An air cylinder lies above a hollow beam and pulls a lever in front of it; a pair of these posts holds its rear eye. From the eye's 16 mm pin, the beam's top is 47 mm below. The beam is 50 mm wide and 80 high, and the eye is 49 mm wide. The cylinder's barrel, up to 56 mm in diameter, begins 35 mm ahead of the pin and tilts up by about 10° as it works. It pulls the pin forward with up to 1.4 kN. Two cylinders to a machine call for 240 posts a year.

The beam is as wide as the gap that the eye needs, so two flat plates on the beam's sides make the fork without spacers. Each is 6 mm S235, laser cut, and overlaps the beam's side by 40 mm for its welds.

Each post takes 0.7 kN at 47 mm, or 33 N m. The pull is forward, so the plate grows to the rear, from a 22 mm radius round the pin to 74 mm at the foot. At the beam's top it is 61 mm wide, and the stress is only about 9 MPa. The front edge stays upright, 22 mm ahead of the pin, because the barrel is wider than the fork and would strike a plate that reached further.

The 16 mm pin holes are reamed through both posts together after welding, since the weld heat moves them out of line. Holes lasered at the finished 16 mm would leave the reamer nothing to cut, so the laser cuts them at 15 mm. That leaves 0.5 mm all round, enough for a hole that has moved by as much.

The model, in CadQuery:

```python
"""Cylinder post."""

import math
import cadquery as cq

BAR = 50
BAR_Z = 1390
BEAM_W = 50
BEAM_H = 80
SEAT_T = 8
BEAM_Z = BAR_Z + BAR / 2 + SEAT_T
HUB_Z = BEAM_Z + BEAM_H
CYLINDER_Z = 1550
ROCKER_T = 5
ROCKER_GAP = 52
EYE_R = 22
PIN_D = 16
REAMING = 1  # left in the blank's hole, which is reamed to PIN_D after welding
PIN_GRIP = ROCKER_GAP + 2 * ROCKER_T
POST_T = (PIN_GRIP - BEAM_W) / 2


def polar(radius, angle):
    return radius * math.cos(math.radians(angle)), radius * math.sin(math.radians(angle))


drop = CYLINDER_Z - HUB_Z + 40
web = (
    cq.Workplane("XY")
    .polyline([(-EYE_R, 0), (-EYE_R, -drop), (EYE_R + 30, -drop), polar(EYE_R, 25)])
    .close()
    .extrude(POST_T)
)

result = (
    cq.Workplane("XY")
    .circle(EYE_R)
    .extrude(POST_T)
    .union(web)
    .faces(">Z")
    .workplane(origin=(0, 0, 0))
    .hole(PIN_D - REAMING)
)
```
